On a tracked rover each idler is a pair of wheels on one fixed axle, which passes through a carrier plate. Something must hold each wheel's bearing at its distance from the plate.

- Axle: 19.98 mm in diameter.
- From the plate's face to the bearing's face: 10.4 mm.
- The bearing's inner ring is 28.6 mm across at that face. The seal and outer ring beyond it turn and mustn't be touched.
- An M10 screw in each axle end clamps the whole stack, with up to 20 kN.
- Wet soil gets in here.
- 100 a year.

The job is pure compression between two square faces, so a plain turned ring does it. The length is 10.4 mm, straight from the gap.

The bore is 20.2 mm, which slides over the axle by hand. The outside is 28 mm: as much face as the inner ring offers, while staying 0.3 mm inside its edge all round, clear of the seal.

Chamfers of 0.5 mm keep burrs off the seating faces. They leave a face from 21.2 to 27 mm, or 220 mm². At 20 kN that is 91 MPa, which C45 carries without settling, so the screws keep their preload. It is turned from bar and parted off.

C45, bare or only blackened, rusts in wet soil, and the ring would seize on the axle. So it is zinc plated after turning, 8 µm thick. That takes 0.016 mm off the bore's 0.22 mm of play, and with the 0.204 mm left it still slides on by hand.

The model, in OpenSCAD:

```openscad
// Idler spacer.

$fn = 96;

WHEEL_V = 18;  // V: from the middle of the track
WHEEL_W = 27;
RECESS = 4;
WHEEL_BEARING = [20, 47, 20.6];
SEAT_V1 = WHEEL_V + WHEEL_W - RECESS;
SEAT_V0 = SEAT_V1 - WHEEL_BEARING[2];
SPACER_D = 28;  // spacers between the twin wheels
SPACER_BORE = 20.2;
CHAMFER = 0.5;
SLIDER_T = 20;

function ring_profile(bore, d, length, c = CHAMFER) =
    let (a = bore / 2, b = d / 2)
    [[a + c, 0], [b - c, 0], [b, c], [b, length - c],
     [b - c, length], [a + c, length], [a, length - c], [a, c]];

module make_ring(bore, d, length, c = CHAMFER) {
    rotate_extrude()
        polygon(ring_profile(bore, d, length, c));
}

make_ring(SPACER_BORE, SPACER_D, SEAT_V0 - SLIDER_T / 2);  // C45, drawn as turned; then zinc plated, 0.008 thick
```
